- Parts the water ahead of a round weight that hangs crosswise under a vehicle, and keeps the weight from swinging fore and aft. The weight must drop freely on command.
- Datum: the hull's axis, straight above the weight.
- Hull: aluminium, 265 mm radius; the part is welded to it.
- Weight: 18 kg, its axis 446 mm down. With the cord wound on it, it is 138 mm across. Its body ends 140 mm to each side, and stubs of 28 mm diameter reach on to 158 mm.
- A release unit above it reaches 115 mm sideways. Its two screws, 38 mm ahead and aft and 287 mm down, must be reached with a driver from the side.
- Water load about 200 N from ahead at 5 knots. Crew handle it.
- 12 a year.

A single sheet of 3.04 mm 5052, laser cut and bent to a U, makes front and both sides without a seam. It is 300 mm wide, so its sides stand 7 mm beyond the weight's body and the stubs pass through them.

The front leans back by 17 degrees toward its foot, and both corners are rolled to 30 mm inside, so that water and ropes slide off. The sides run up to the hull's flanks, where they are welded. The front and its corners follow the hull too. A top cut straight across would leave a gap of 1 mm at the middle and up to 40 mm at the corners, where a rope can jam. So the sheet runs on up, by up to 42 mm at the corners, and its whole top is cut to the hull's curve and welded there. The laser cuts this edge square, so it is filed to the hull's slope before welding.

Each side has a notch for its stub, 30 mm wide and open at the bottom. It leaves 1 mm ahead and aft to stop the swing, and 3 mm above, so the sheet never carries the weight. When the weight is let go, nothing holds it back. A closed hole would.

Two 14 mm holes in each side let a driver through to the release unit's screws. The edges that hands meet are broken by 0.3 mm. That alone would leave the four corners at the notches' mouths sharp, so these are rounded to 1 mm.

The part in CadQuery (millimetres):

```python
"""Belly fairing. X runs aft and Z up; the origin lies 142 mm ahead of the weight and 266.2 mm under the hull's axis."""

from math import cos, radians, sin, sqrt, tan
import cadquery as cq

SIDES = (-1, 1)
HULL_R = 265
CHEEK_Y = 10
CHEEK_TOP = 32
ACTUATOR_SCREW = (38, 10)
LATCH_Z = -sqrt(HULL_R ** 2 - CHEEK_Y ** 2) - CHEEK_TOP
GUIDE_X = 810
HOOK_T = 15
HOOK_SEAT = 56
PROW_X, PROW_END, PROW_HALF, PROW_T, PROW_LEAN, PROW_DEPTH, PROW_CORNER = 668, 915, 150, 3.04, 17, 200, 30
WEIGHT_STUB = (28, 18)
DECK_PIN = (16, 212)
SHACKLE = (8, 28, 16, 32)  # its wire and pin; inside it, its bow, its jaw and its length
RELEASE_LINK = (12, 18, 28, 3)  # its body, its length, its eyes and their wire
SHACKLE_Z = LATCH_Z - HOOK_SEAT - sqrt(SHACKLE[1] ** 2 - HOOK_T ** 2) / 2
LINK_Z = SHACKLE_Z + SHACKLE[1] / 2 - SHACKLE[3] - (RELEASE_LINK[2] - RELEASE_LINK[3]) / 2
WEIGHT_Z = LINK_Z - RELEASE_LINK[1] - RELEASE_LINK[2] - (RELEASE_LINK[2] - RELEASE_LINK[3] - DECK_PIN[0]) / 2
EDGE_BREAK = 0.3  # on the cut edges that a hand meets
PROW_Z = -HULL_R - 1.2


def belly_fairing_blank():
    t, straight = PROW_T, 6
    lean_sin, lean_cos = sin(radians(PROW_LEAN)), cos(radians(PROW_LEAN))
    lean = cq.Plane(origin=(0, 0, 0), xDir=(lean_cos, 0, lean_sin), normal=(-lean_sin, 0, lean_cos))
    at = lambda u, w: (u * lean_cos - w * lean_sin, u * lean_sin + w * lean_cos)
    side, back = PROW_CORNER + t + straight, PROW_END - PROW_X

    # the bent front sheet
    outer, inner = PROW_HALF, PROW_HALF - t
    bend = PROW_CORNER + t
    front = (
        cq.Workplane(lean)
        .workplane(offset=-PROW_DEPTH)
        .moveTo(side, outer)
        .lineTo(bend, outer)
        .tangentArcPoint((0, outer - bend), relative=False)
        .lineTo(0, bend - outer)
        .tangentArcPoint((bend, -outer), relative=False)
        .lineTo(side, -outer)
        .lineTo(side, -inner)
        .lineTo(bend, -inner)
        .tangentArcPoint((t, PROW_CORNER - inner), relative=False)
        .lineTo(t, inner - PROW_CORNER)
        .tangentArcPoint((bend, inner), relative=False)
        .lineTo(side, inner)
        .close()
        .extrude(PROW_DEPTH + RISE)
    )

    # the side plates
    foot, shoulder = at(side, -PROW_DEPTH), at(side, RISE)
    heel = (GUIDE_X + 45 - PROW_X, WEIGHT_Z - 12 - PROW_Z)
    tail = (back, foot[1] + (back - foot[0]) * tan(radians(PROW_LEAN)))
    plate = (
        cq.Workplane("XZ", origin=(0, PROW_HALF, 0))
        .polyline([foot, heel, tail, (back, shoulder[1]), shoulder])
        .close()
        .extrude(t)
    )
    plate = plate.edges("|Y").edges("<Z").fillet(15)
    plate = plate.edges("|Y").edges(">X").edges("<Z").fillet(15)
    part = front.union(plate).union(plate.mirror("XZ"))

    # it steadies the weight's stubs, and bears none of its weight
    notch_w = WEIGHT_STUB[0] + 2
    notches = (
        cq.Workplane("XZ")
        .center(GUIDE_X - PROW_X, WEIGHT_Z - PROW_Z - 48)
        .slot2D(100 + notch_w, notch_w, 90)
        .extrude(PROW_HALF + 1, both=True)
    )
    part = part.cut(notches)
    # the notches' corners, which the edge break leaves out
    part = (
        part.edges("|Y")
        .filter(lambda e: e.Center().z < WEIGHT_Z - PROW_Z
                and abs(abs(e.Center().x - GUIDE_X + PROW_X) - notch_w / 2) < 0.01)
        .fillet(1)
    )

    # for the driver
    holes = (
        cq.Workplane("XZ")
        .pushPoints([(GUIDE_X + s * ACTUATOR_SCREW[0] - PROW_X, LATCH_Z + ACTUATOR_SCREW[1] - PROW_Z) for s in SIDES])
        .circle(14 / 2)
        .extrude(PROW_HALF + 1, both=True)
    )
    return part.cut(holes)


RISE = 50  # the sheet first runs so far up into the hull, whose curve is cut from it at the end
blank = belly_fairing_blank()

# all edges but those across the sheet's thickness and the lines where its bends begin and end
part = blank.edges().filter(
    lambda e: all(abs(e.Length() - length) > 0.01 for length in (PROW_T, PROW_DEPTH + RISE))
).chamfer(EDGE_BREAK)

# the top follows the hull, and is welded to it
hull = cq.Workplane("YZ", origin=(-PROW_END, 0, -PROW_Z)).circle(HULL_R + 0.05).extrude(2 * PROW_END)

result = part.cut(hull)
```
